We need 20 covers a year for a core hole in the upright rear face of a gear shaper's cast iron base; the hole is 82 mm wide and 127 mm high with 12 mm corners, and leads into a room where a toothed belt runs in oil mist at 10 to 40 °C. The face round the hole is flat, but it ends 32 mm above the hole, and a screw plug with a 21 mm head sits 96 mm to one side of the hole's centre and 94 mm below it. Nothing loads the cover, and nothing moves against it.

With no load to carry, the cover can be plain sheet: 3 mm S235, cut by laser, countersunk, deburred and painted.

At 118 x 163 mm it laps the iron by 18 mm all round. The top edge then stays 14 mm below the end of the flat face, and the plate keeps clear of the screw plug.

Four M4 flat-head screws hold it, one in each corner. Their holes are 9 mm from the edges, in the middle of the lap, so each thread has iron on both sides. The countersink is (8.96 - 4.5)/2 = 2.2 mm deep, which the 3 mm sheet can take with the heads flush. The corners are rounded to 3 mm.

CAD program (OpenSCAD, mm):

```openscad
// Rear plate.

$fn = 96;

REAR_PLATE = [118, 163];
SHEET_T = 3;
SHEET_EDGE = 9;
CLEAR = 4.5;       // M4
FLAT_HEAD = 8.96;  // ISO 10642, M4: head
radius = 3;
eps = 0.01;

module corners(length, width, z = 0, edge = 0) {
    for (a = [-1, 1], b = [-1, 1])
        translate([a * (length / 2 - edge), b * (width / 2 - edge), z])
            children();
}

// A box; its edges along z are rounded.
module block(length, width, height, radius) {
    linear_extrude(height)
        offset(r = radius)
            square([length - 2 * radius, width - 2 * radius], center = true);
}

// Hole for a flat head, down from its top face.
module countersunk(depth) {
    sink = (FLAT_HEAD - CLEAR) / 2;  // 90 degree cone

    translate([0, 0, -depth - eps])
        cylinder(d = CLEAR, h = depth + 2 * eps);
    translate([0, 0, -sink])
        cylinder(r1 = CLEAR / 2, r2 = FLAT_HEAD / 2 + eps, h = sink + eps);
}

difference() {
    block(REAR_PLATE[0], REAR_PLATE[1], SHEET_T, radius);
    corners(REAR_PLATE[0], REAR_PLATE[1], SHEET_T, SHEET_EDGE)
        countersunk(SHEET_T);
}
```
